The hub is the output of a robot joint: it takes the gear's torque and carries the next link. z = 0 is the link's face; the gear lies toward +z.
- Link: a 44 mm pilot bore, 2 mm deep. Six M4 × 12 screws on a 32 mm circle, through a pad of 4 or 4.5 mm. A radial slot for a 3 mm dowel, 18 mm from the axis.
- Crossed roller bearing: bore 40 mm, z = 4.5 to 12.5, its ring clamped by a nut with M36 × 0.5 that ends at z = 13.7.
- Rubber lip seal for a 45 mm shaft, z = 0.5 to 4.5, pushed on from the front.
- Flexspline of the gear: seat at z = 13.7, bore 20 mm, 2 mm thick there, twelve M3 × 8 screws on a 26 mm circle.
- A 9 mm cable tube passes through; its 11 mm head is pressed in from z = 2.5 to 8.5.
- 36 N m peak, 27 N m tilting. 3,200 a year.

Eighteen threaded holes, a seal's track and a bearing's seat share a piece under 18 mm long. 7075 holds the threads at low weight, and its track for the rubber lip is turned to Ra 0.4; how long that lasts is to be tested. It is turned in two chuckings.

The track is 45 mm, 0.5 mm above the pilot, and a 20° cone leads the lip onto it. The 40 mm seat ends at z = 10, well short of the ring's end, so that the nut clamps the ring and not the hub.

The flexspline sits flat on the rear face, centred by a 20 mm spigot. Its twelve screws at 13 mm radius carry 36 N m by friction with 36 / (0.013 × 0.15 × 12) = 1.5 kN each. Their threads reach past the ends of the link's, so the two patterns are turned by 15°, which leaves 1.3 mm between threads.

The pilot enters the link first; then the dowel, 1.5 mm proud, finds its slot.

The model, in CadQuery:

```python
"""Large hub."""

import math
import cadquery as cq

# metric threads: size, (pitch, core)
METRIC = {3: (0.5, 2.5), 4: (0.7, 3.3)}
LEAD_IN = 0.4
SLIP = 0.04
DOWEL_FIT = 0.02
BEARING_FIT = 0.01
NIP = 0.3  # hub and housing end short of the output bearing's rings, so that the rings themselves are clamped
PILOT_DEPTH = 2  # of the hub in its link
TRACK_STEP, TRACK_CONE = 0.5, 1.4  # the seal's track stands over the pilot, and a cone of 20 degrees leads the lip onto it
DOWEL_ANGLE, DOWEL_LENGTH, DOWEL_OUT = 270, 6, 1.5  # it clocks a hub in a radial slot, after the pilot has entered
CLAMP_RELIEF, CLAMP_GROOVE, CLAMP_DIP, CLAMP_LIP = 1.3, 0.4, 2.2, 1.2  # the clamp disc screws onto the hub
TUBE_D = 9
TUBE_START = 2.5
TUBE_HEAD_D, TUBE_HEAD_LENGTH = 11, 6  # is pressed into the hub
FLEX_BOLT = 3
FLEX_SCREW = 8
HUB_SCREWS = 6
HUB_SPARE = 2  # pitches of drilled hole under the hub's threads
DOWEL_HOLE = DOWEL_LENGTH - DOWEL_OUT + 0.6

# the large drive
bearing_d, bearing_width, bearing_start = 40, 8, 4.5
seal_d, neck = 45, 36
boss_d, boss_height = 20, 2
flex_circle, flex_screws = 26, 12
hub_bolt, hub_circle, hub_thread = 4, 32, 9.2
dowel, dowel_radius = 3, 18

# stations along it
bearing_end = bearing_start + bearing_width
step = bearing_end - CLAMP_DIP - NIP
hub_end = bearing_end + CLAMP_LIP
boss_end = hub_end + boss_height


def broken(points):
    """A turned outline of (r, z) or (r, z, chamfer), with its chamfers put in."""
    out = []
    for k, point in enumerate(points):
        if len(point) == 2:
            out.append(point)
            continue
        for other in (points[k - 1], points[(k + 1) % len(points)]):
            share = point[2] / math.dist(point[:2], other[:2])
            out.append((point[0] + (other[0] - point[0]) * share, point[1] + (other[1] - point[1]) * share))
    return out


def spun(points):
    """The solid that an outline of (r, z) sweeps about z."""
    return cq.Workplane("XZ").polyline(broken(points)).close().revolve(360, (0, 0), (0, 1))


def drill_point(d):
    return d / 2 / math.tan(math.radians(59))


def blind_thread(size, z, depth, way, spare):
    """A tapped hole from z, up (way = 1) or down (-1), with its tap drill's hole behind it, which is spare pitches deeper."""
    pitch, core = METRIC[size]
    r, drilled = core / 2, depth + spare * pitch
    return spun([(x, z + way * d) for x, d in ((0, 0), (size / 2, 0), (size / 2, depth), (r, depth), (r, drilled), (0, drilled + drill_point(core)))])


def on_circle(cutter, d, start, count):
    """The same cutter at each place of a bolt circle."""
    tool = cutter.val()
    return cq.Workplane("XY").polarArray(d / 2, start, 360, count).eachpoint(lambda place: tool.moved(place))


# Pilot, lead-in and track of the seal, as far as the output bearing's shoulder.
pilot, track = (seal_d - 2 * TRACK_STEP - SLIP) / 2, seal_d / 2
hub_front = [(pilot, -PILOT_DEPTH, LEAD_IN), (pilot, 0), (track, TRACK_CONE), (track, bearing_start)]

# Bearing seat, thread for the clamp disc, and the face and spigot for the flexspline.
seat, spigot = bearing_d / 2, (boss_d - BEARING_FIT) / 2
hub_rear = [
    (seat, bearing_start), (seat, step, 0.3), (neck / 2, step), (neck / 2, hub_end, LEAD_IN),
    (spigot, hub_end), (spigot, boss_end, 0.3),
]

way, tube_seat, tube_floor = TUBE_D / 2 + 0.1, TUBE_HEAD_D / 2, TUBE_START + TUBE_HEAD_LENGTH
hub_inside = [(way, boss_end), (way, tube_floor), (tube_seat, tube_floor), (tube_seat, -PILOT_DEPTH, 0.3)]

# The output: it turns in the crossed roller bearing, with the link on its front. The flexspline is screwed flat on its rear face.
hub = spun(hub_front + hub_rear + hub_inside)

thread_relief = (
    cq.Workplane("XY", origin=(0, 0, step))
    .circle((neck + 1) / 2)
    .circle(neck / 2 - CLAMP_GROOVE)
    .extrude(CLAMP_RELIEF)
)
hub = hub.cut(thread_relief)

hub_hole = blind_thread(hub_bolt, -PILOT_DEPTH, hub_thread, 1, HUB_SPARE)
hub = hub.cut(on_circle(hub_hole, hub_circle, 0, HUB_SCREWS))

# They lie as far from the hub screws as the two patterns allow.
flex_start = math.gcd(360 // flex_screws, 360 // HUB_SCREWS) // 2
flex_hole = blind_thread(FLEX_BOLT, hub_end, FLEX_SCREW - boss_height + 0.8, -1, HUB_SPARE)
hub = hub.cut(on_circle(flex_hole, flex_circle, flex_start, flex_screws))

floor, r = DOWEL_HOLE - PILOT_DEPTH, (dowel - DOWEL_FIT) / 2
dowel_hole = spun([(0, -PILOT_DEPTH), (r, -PILOT_DEPTH), (r, floor), (0, floor + drill_point(dowel))])
hub = hub.cut(on_circle(dowel_hole, 2 * dowel_radius, DOWEL_ANGLE, 1))

result = hub
```
